Three of these spacers stand between the magnet and the end plate of a spring-applied brake. Their length decides how far the armature can move, and so whether the magnet can pull it back.

Between the two faces lie an armature 7.6 mm thick and a friction disc 7 mm thick; 0.2 mm must be left over when the brake is new. An M6 screw runs through each spacer, at radius 57.5 mm, and clamps it with about 6 kN. The armature slides along the spacers in notches 10.4 mm wide and leans on them with up to 170 N each when the brake holds. It is dropped in before the spacers are.

Dry, up to 130 °C. Three per brake, 9,000 a year.

The length is 7.6 + 7 + 0.2 = 14.8 mm. An error of 0.05 mm would change the gap by a quarter, so both ends are ground after turning. All three then stand equally tall and the end plate lies parallel to the magnet.

The outside is 10 mm, which gives the armature's notches 0.2 mm a side. The bore is 6.2 mm, close on the M6 screw, so the spacer cannot wander and take the armature with it.

One end has a 0.3 mm chamfer, which makes it the weakest place: it bears on the end plate, round a 6.6 mm screw hole, with 35 mm² between 6.6 and 9.4 mm. The clamping force presses there with 6,000 / 35 = 171 MPa, which free-cutting 11SMnPb30 bar stands. That steel turns and parts off quickly.

The model, in CadQuery:

```python
"""Brake sleeve."""

import cadquery as cq

AIR_GAP = 0.2
ARMATURE_T = 7.6
DISC_T = 7
SLEEVE_D = 10
SLEEVE_BORE = 6.2
SLEEVE_L = AIR_GAP + ARMATURE_T + DISC_T

result = (
    cq.Workplane("XY")
    .circle(SLEEVE_D / 2)
    .circle(SLEEVE_BORE / 2)
    .extrude(SLEEVE_L)
    .faces(">Z")
    .edges(cq.selectors.RadiusNthSelector(-1))
    .chamfer(0.3)
)
```
